A robot's head nods on a small servo at one side of its neck, and this part joins the servo's output to the plate that carries camera and head shell. The output's face is vertical and 24 mm in diameter. It has a 6 mm pilot 1.5 mm long and three M2.5 threads on a 9 mm radius. Measured from its axis and face, the underside of the carrying plate lies 24.5 mm above the axis, with two M2.5 threads 7.5 mm out from the face, 8 mm forward and back. Those screws go in from below. The head weighs about 0.25 kg, and the servo's peak torque is 3.5 N m. The head must keep its aim through quick nods. 150 brackets a year are needed, for dry rooms.

The two faces stand at right angles, so the bracket is an angle: an upright 3 mm thick against the output, and a lip 3 mm thick under the carrying plate.

The upright is 28 mm wide and rounded about the axis, which covers the 24 mm output with 2 mm to spare. The pilot centres it, and three countersunk M2.5 screws leave its outer face flat. The servo's 3.5 N m bends the upright in its own plane, where it is stiff: 3,500 / (3 × 28² / 6) = 9 MPa.

The lip reaches 9 mm out from the upright. That puts the two screw holes at its middle and leaves room for cap heads underneath.

I mill it in one piece from 6061-T6. A bent sheet would need a radius in the corner and would hold the angle less closely, and the camera's aim depends on it. The lip's holes are drilled in a jig, and the bracket is anodised.

The model, in FreeCAD:

```python
"""Head bracket. An angle on the tilt output; x points down."""

import math
import FreeCAD as App
import Part
from FreeCAD import Vector

TILT_Z = 584.5
CLEAR = {2: 2.4, 2.5: 2.9, 3: 3.4, 4: 4.5}
SINK = 2.24
LEAD_IN = 0.4
SERVO_BOLTS = 9
SERVO_SPIGOT = 6
HEAD_BRACKET = 3
HEAD_LIP = 9
MOUNT_Z = 609
LIP_HOLES = (-8, 8)
X = Vector(1, 0, 0)
Z = Vector(0, 0, 1)


def circle_of(radius, angles):
    return [(radius * math.cos(math.radians(a)), radius * math.sin(math.radians(a))) for a in angles]


def on_top(points, z):
    return [Vector(x, y, z) for x, y in points]


def block(x0, x1, y0, y1, z0, z1):
    return Part.makeBox(x1 - x0, y1 - y0, z1 - z0, Vector(x0, y0, z0))


def drilled(places, z, d, depth):
    return [Part.makeCylinder(d / 2, depth, p, -z) for p in places]


def countersunk(places, z, d, depth):
    sinks = [Part.makeCone(SINK * d / 2, CLEAR[d] / 2, (SINK * d - CLEAR[d]) / 2, p, -z) for p in places]
    return drilled(places, z, CLEAR[d], depth) + sinks


def seat(place, z, d, depth):
    """A bore that fits, with its lead-in."""
    return drilled([place], z, d, depth) + [Part.makeCone(d / 2 + LEAD_IN, d / 2, LEAD_IN, place, -z)]


def servo_output_holes():
    return circle_of(SERVO_BOLTS, (0, 120, 240))


def servo_seat(z0, z1):
    """The pilot and bolt holes for a small servo's output that lies against z0."""
    pilot = seat(Vector(0, 0, z0), -Z, SERVO_SPIGOT, z1 - z0)
    return pilot + countersunk(on_top(servo_output_holes(), z1), Z, 2.5, z1 - z0)


def lip_places():
    return [Vector(TILT_Z - MOUNT_Z + 3, y, HEAD_BRACKET + HEAD_LIP / 2) for y in LIP_HOLES]


top = TILT_Z - MOUNT_Z
outline = Part.Wire([
    Part.LineSegment(Vector(0, 14, 0), Vector(top, 14, 0)).toShape(),
    Part.LineSegment(Vector(top, 14, 0), Vector(top, -14, 0)).toShape(),
    Part.LineSegment(Vector(top, -14, 0), Vector(0, -14, 0)).toShape(),
    Part.Arc(Vector(0, -14, 0), Vector(14, 0, 0), Vector(0, 14, 0)).toShape(),
])
part = Part.Face(outline).extrude(Vector(0, 0, HEAD_BRACKET))
part = part.fuse(block(top, top + 3, -14, 14, HEAD_BRACKET, HEAD_BRACKET + HEAD_LIP)).removeSplitter()
for tool in servo_seat(0, HEAD_BRACKET) + drilled(lip_places(), X, CLEAR[2.5], 3):
    part = part.cut(tool)

result = part.removeSplitter()
Part.show(result)
```
